Drive wheel body of a household floor robot; 100,000 a year. Datum: the wheel's middle plane, z toward the gear case (mm).
- Tyre: rubber, 16 wide, 68 outside, relaxed bore 59.4, with six grooves 2 wide reaching radius 31.
- Shaft: 5.97 diameter with two flats 4.4 apart from z −7.8 to a shoulder at −3.3. A screw with a 9 mm washer clamps from the −z side.
- A bearing boss, 14 at its root and 13.6 at its end, reaches from the gear case at z 9 to z −2. Its bush has a 12 mm flange ending at z −3.
- Load: 33 N radial, 0.35 N·m at a stall, 80 rpm.
- Hair and thread wind round anything that turns here. Wet floors.

The bearing boss reaches into the wheel, so the wheel is a dish: a 2 mm web on the far side, open toward the gear case. That puts the tyre directly over the bearing. Moulded ABS gives the dish, hub and keys in one shot.

The rim is 60 mm across the middle and falls by 0.6° to both edges. This is the mould's draft. It doesn't centre the tyre as a crown centres a running belt, since the tyre turns with the rim. Only stretch and friction hold the tyre sideways; the slope, 0.01, is far below rubber's friction on ABS and doesn't shift it. Six keys, 1 mm high, drive the tyre.

The hub runs from z −8 to −3.3, 0.2 mm longer than the shaft's flats, so the screw clamps it. At a stall the flats press on the bore's edges with about 29 MPa, under the 40 or so that ABS stands. Six ribs stiffen the web.

A ring, 19.2 mm outside, stands up to z 4 round the boss. It overlaps it by 6 mm with a gap of about 1.2 mm, which makes a long way in for hair.

CAD program (FreeCAD, mm):

```python
"""Wheel, with its middle plane at z 0. SHAFT_ENDS, SHAFT_SHOULDER and HUB_FACE count from the gear case, at z 9."""

import math

import FreeCAD as App
import Part
from FreeCAD import Vector

WALL = 2
THIN = 1.8  # about the rim's wall
DRAFT = 0.6
COVE = 1
WHEEL_W = 16
RIM_D = 60
SHAFT_D = 5.97
SHAFT_ENDS = (-16.8, 13.4)
SHAFT_FLAT = 2.2
SHAFT_SHOULDER = -12.3
HUB_FACE = SHAFT_ENDS[0] - 0.2  # proud of the shaft, so that the screw clamps the wheel

ORIGIN = Vector(0, 0, 0)
AXIS = Vector(0, 0, 1)


def rise(x0, x1, y0, y1, z0, z1, taper=DRAFT):
    """A block from z0 up to z1. Its rectangle is true at z0 and narrows from there by its draft."""
    d = (z1 - z0) * math.tan(math.radians(taper))
    # a wedge tapers along y, so it is stood up
    block = Part.makeWedge(x0, z0, -y1, -y1 + d, x0 + d, x1, z1, -y0, -y0 - d, x1 - d)
    return block.rotated(ORIGIN, Vector(1, 0, 0), 90)


def post(d, z0, z1, taper=DRAFT, seam=30):
    """A round post from z0 to z1, true at z0. Its seam lies at an angle where a rib or key covers it."""
    height = abs(z1 - z0)
    r = d / 2
    cone = Part.makeCone(r, r - height * math.tan(math.radians(taper)), height, Vector(0, 0, z0), Vector(0, 0, z1 - z0))
    return cone.rotated(ORIGIN, AXIS, seam)


def keyed_hole(play, z0, z1, taper):
    x = SHAFT_FLAT + play / 2
    return post(SHAFT_D + play, z0, z1, taper).common(rise(-x, x, -SHAFT_D, SHAFT_D, z0, z1, taper))


def rim_body(d=RIM_D):
    """The wheel's crowned rim, with the keys that drive the tyre."""
    key = rise(d / 2 - 1, RIM_D / 2 + 1, -1, 1, 0, WHEEL_W / 2)
    keys = [key.rotated(ORIGIN, AXIS, a) for a in range(0, 360, 60)]
    half = post(d, 0, WHEEL_W / 2, seam=0).multiFuse(keys).removeSplitter()
    return half.fuse(half.mirror(ORIGIN, AXIS)).removeSplitter()


face = -WHEEL_W / 2
wheel = rim_body()
wheel = wheel.cut(post(RIM_D - 2 * THIN + 0.2, -face, face + WALL, 1))
hub = post(10.5, face, face + SHAFT_SHOULDER - HUB_FACE, 1)
# laps over the bearing boss against hair
ring = post(19.2, face + WALL, face + 12, 1).cut(post(15.8, face + WALL, face + 12, -1))
wheel = wheel.multiFuse([hub, ring]).removeSplitter()

# the sharp inside corners around the floor
corners = [e for e in wheel.Edges if abs(e.CenterOfMass.z - face - WALL) < 0.01]
wheel = wheel.makeFillet(COVE, corners)

rib = rise(4.6, RIM_D / 2 - 1.5, -0.65, 0.65, face + WALL, face + 4.4, 1.5)
wheel = wheel.multiFuse([rib.rotated(ORIGIN, AXIS, a) for a in range(30, 360, 60)])
wheel = wheel.cut(keyed_hole(0.02, face, face + 6, -DRAFT))

result = wheel.removeSplitter()
Part.show(result)
```
